Four small rollers carry and drive a toy robot on smooth indoor floors, and they need grip. At most the robot weighs 4.4 N, so each roller bears about 1.1 N. It travels at about 0.17 m/s. When something holds it back, the rollers should slip on the floor without their covering creeping or coming off.

Datum: the roller's axis and mid-plane.
- The roller is hard plastic, 16 mm in diameter and 14 mm wide. Round its middle runs a bead 0.4 mm high, 1.2 mm wide at the crest and 2.2 mm at its foot.
- The axle runs 10 mm above the floor.
- A hood surrounds the roller at a radius of 11.2 mm, and the walls beside it are 7.7 mm from the mid-plane.

The covering should go on by hand or with a simple cone, without glue. 800,000 a year.

Grip without glue asks for an elastic ring that holds itself. TPE does this, and it can be injection moulded in a short cycle, which matters at 800,000 a year.

The bore is 15.6 mm, so the ring stretches by 2.5% on the 16 mm roller and stays tight. Tightness alone wouldn't stop it walking sideways, so a groove inside takes the roller's bead. It is 0.4 mm deep and 1.4 mm wide at its floor.

The outside is 20 mm as moulded and about 20.3 mm when fitted. That suits the axle's height and leaves 1 mm to the hood. The ring is 14 mm wide like the roller, 0.7 mm from the walls on either side.

The tread is plain, because smooth floors give a pattern nothing to bite. Its edges are rounded by 0.8 mm, so that they don't catch when the robot turns on the spot.

The model, in CadQuery:

```python
"""Tyre. Stretched 2.5% onto its roller, where it measures 20.3 across."""

import cadquery as cq

TYRE_R = 10
ROLLER_R = 8
ROLLER_HALF = 7
TYRE_STRETCH = 0.2
BEAD = 0.4

bore = ROLLER_R - TYRE_STRETCH

groove = (
    cq.Workplane("XZ")
    .polyline([(0, -1.3), (bore - 0.1, -1.3), (bore + BEAD, -0.7), (bore + BEAD, 0.7), (bore - 0.1, 1.3), (0, 1.3)])
    .close()
    .revolve(360, (0, 0), (0, 1))
)

result = (
    cq.Workplane("XY")
    .circle(TYRE_R)
    .extrude(ROLLER_HALF, both=True)
    .edges("%CIRCLE")
    .fillet(0.8)
    .faces(">Z")
    .workplane(origin=(0, 0, 0))
    .hole(2 * bore)
    .cut(groove)
)
```
